Users push a hose of 8 mm bore onto this fitting, the inlet of a small vacuum pump, and pull it off again by hand. It screws into a G1/8 parallel port, threaded 9.5 mm deep, in an iron boss of 17 mm diameter, and seals on a flat washer of 10 × 13.5 × 1 mm. A mesh filter tube of 6.5 mm outside diameter, with solid ferrules 4 mm long, lies in the passage behind the port and must come out with the fitting for cleaning. Up to 1.15 litres of dry air pass each second, and the loss should stay below 3 kPa. The pump shop needs 3,000 a year.

Every feature lies on one axis except the spanner flats, so I turn it from hexagon brass bar, 13 mm across flats, and nickel plate it. The hexagon stays 5 mm thick as shoulder and spanner grip.

The bore is 5.5 mm. At 1.15 L/s the air moves at 48 m/s, a velocity head of 1.4 kPa; entry, friction and exit cost about 1.7 of these, or 2.4 kPa. A wider bore would thin the tail, whose wall is already 1.05 mm between the barbs.

Three barbs of 8.6 mm stretch an 8 mm hose by 0.6 mm. They rise gently toward the pump and drop steeply behind, so the hose goes on easily and resists being pulled off. The tip is 7.4 mm, to start the hose.

The stem is 8 mm long, with a thread relief under the shoulder so that it can screw down onto the washer. Its end is bored 6.44 mm, 4 mm deep. The filter's ferrule presses in there and comes out with the fitting.

The model, in FreeCAD:

```python
"""Hose nipple."""

import math

import FreeCAD as App
import Part
from FreeCAD import Vector

G18 = 9.73
PIPE_L = 8
PIPE_RELIEF = 1.8
INLET_BORE = 5.5
NIPPLE_L = 38
NIPPLE_AF = 13
NIPPLE_HEX = 5
FILTER_D = 6.5
FILTER_END = 4
FILTER_SEAT = FILTER_D - 0.06

PIPE_STEM = [(4.1, -PIPE_L), (G18 / 2, 0.8 - PIPE_L), (G18 / 2, -PIPE_RELIEF), (4.2, -PIPE_RELIEF), (4.2, 0)]
HOSE_TAIL = [(3.7, NIPPLE_L), *[(r, NIPPLE_L - 7 * k - back) for k in (1, 2, 3) for r, back in ((4.3, -1.2), (3.8, 0))],
             (3.8, NIPPLE_HEX + 4), (5, NIPPLE_HEX + 2.5), (5, NIPPLE_HEX)]  # for hose of 8 mm bore

points = [(0, -PIPE_L), *PIPE_STEM, *HOSE_TAIL[::-1], (0, NIPPLE_L), (0, -PIPE_L)]
profile = Part.Face(Part.makePolygon([Vector(r, 0, z) for r, z in points]))
body = profile.revolve(Vector(0, 0, 0), Vector(0, 0, 1), 360)

corner = NIPPLE_AF / 2 / math.cos(math.radians(30))
hexagon = Part.makePolygon([
    Vector(corner * math.cos(math.radians(60 * i)), corner * math.sin(math.radians(60 * i)), 0)
    for i in (0, 1, 2, 3, 4, 5, 0)
])
body = body.fuse(Part.Face(hexagon).extrude(Vector(0, 0, NIPPLE_HEX))).removeSplitter()

body = body.cut(Part.makeCylinder(INLET_BORE / 2, PIPE_L + NIPPLE_L + 2, Vector(0, 0, -PIPE_L - 1)))
# carries the filter
body = body.cut(Part.makeCylinder(FILTER_SEAT / 2, FILTER_END + 1, Vector(0, 0, -PIPE_L - 1)))

result = body.removeSplitter()
Part.show(result)
```
